Two AA cells lie side by side, head to tail, in a plastic tray. At one end your part joins them in series. It touches one cell's plus pole and carries the coil spring that presses on the other's minus end.

Measure from the tray's floor, in mm. The cells' axes are at height 7.15 and 15.8 apart. Your part drops into an upright slot 0.55 thick and 30.6 long; the door closes the tray at 15.1. From 2.8 to 12.5 either side of its middle the slot is open toward the cells, between guards 1.65 thick at their foot. Midway along the slot the floor, 1.8 thick, has a slit of 1 x 4 right through, which starts flush with the slot's back and reaches 1 toward the cells, with 5 free behind it. The part has to stay down when cells are pulled out. The spring is 5.5 across in 0.5 wire, must stay centred on its cell, and presses with up to 6.4 N. Current is 20 mA. The level it goes in gets knocked about and damp. We use 30,000 a year.

A flat plate that fills the slot needs no fixing of its own sideways: 29.8 x 14.3 mm, in 0.46 mm strip for a 0.55 mm slot. Brass C260 conducts well, bends without cracking and takes solder. A nickel finish guards it against damp.

Each cell's axis gets a pressed pip, 1 mm high, 2.2 mm across at its tip and 4.2 at its root. One meets the plus pole. The other fits inside the spring, whose bore is 4.5 mm, and centres it; the spring is then soldered on.

A tag 3.2 mm wide goes down through the slit and is folded flat against the back of the floor. That holds the plate down when cells are pulled out, with no screw or glue. A 1.5 mm hole in the tag takes the die's pilot.

Blank, pips and hole come from one stamping die. The fold is made after the part is in the tray.

The model, in FreeCAD:

```python
"""Cell bridge, with its tag folded as fitted.

The origin is the middle of the plate's back, 7.15 above the tray's floor: x along the slot, y up to the door, z toward the cells."""

from math import pi
import FreeCAD as App
import Part
from FreeCAD import Vector

WALL = 1.8
CELL_D = 14.3
CELL_Y = 7.9
CONTACT_T, CONTACT_W, CONTACT_H, CONTACT_R, PIP_D, PIP_H, TAG_W, TAG_L, TAG_HOLE = 0.46, 14, CELL_D, 0.4, 2.2, 1, 3.2, 6.5, 1.5
TAG_Y = TAG_W / 2 - CONTACT_H / 2 - TAG_L
FOLD_Y, FOLD_L = CONTACT_T - CONTACT_H / 2 - WALL, 0.75 * pi * CONTACT_T  # a tag's bend starts inside its slit
BRIDGE_PIPS = [(-CELL_Y, 0), (CELL_Y, 0)]


def contact_blank(pips):
    """A stamped plate with a tag, and a pip for each cell: the plus pole bears on it, or a spring sits round it."""
    tag_l = CONTACT_H / 2 + TAG_L
    tag = Part.makeBox(TAG_W, tag_l, CONTACT_T, Vector(-TAG_W / 2, -tag_l, 0))
    plate_w = CONTACT_W + 2 * pips[-1][0]
    plate = Part.makeBox(plate_w, CONTACT_H, CONTACT_T, Vector(-plate_w / 2, -CONTACT_H / 2, 0))
    plate = plate.fuse(tag).removeSplitter()
    corners = [e for e in plate.Edges if abs(e.tangentAt(e.FirstParameter).z) > 0.99]
    plate = plate.makeFillet(CONTACT_R, corners)
    # for the die's pilot
    plate = plate.cut(Part.makeCylinder(TAG_HOLE / 2, CONTACT_T, Vector(0, TAG_Y, 0)))
    pip = Part.makeCone(PIP_D / 2 + PIP_H, PIP_D / 2, PIP_H)
    for x, y in pips:
        plate = plate.fuse(pip.translated(Vector(x, y, CONTACT_T))).cut(pip.translated(Vector(x, y, 0)))
    return plate


blank = contact_blank(BRIDGE_PIPS)

hinge = Vector(0, FOLD_Y, 2 * CONTACT_T), Vector(-1, 0, 0)
beyond_fold = Part.makeBox(
    CONTACT_W, TAG_L, CONTACT_W, Vector(-CONTACT_W / 2, FOLD_Y - TAG_L, -CONTACT_W / 2)
)
tip = blank.translated(Vector(0, FOLD_L, 0)).common(beyond_fold).rotated(*hinge, 90)
section = Part.makePolygon(
    [
        Vector(-TAG_W / 2, FOLD_Y, 0),
        Vector(TAG_W / 2, FOLD_Y, 0),
        Vector(TAG_W / 2, FOLD_Y, CONTACT_T),
        Vector(-TAG_W / 2, FOLD_Y, CONTACT_T),
        Vector(-TAG_W / 2, FOLD_Y, 0),
    ]
)
bend = Part.Face(section).revolve(*hinge, 90)
contact = blank.cut(beyond_fold).fuse(bend).fuse(tip).removeSplitter()

result = contact
Part.show(result)
```
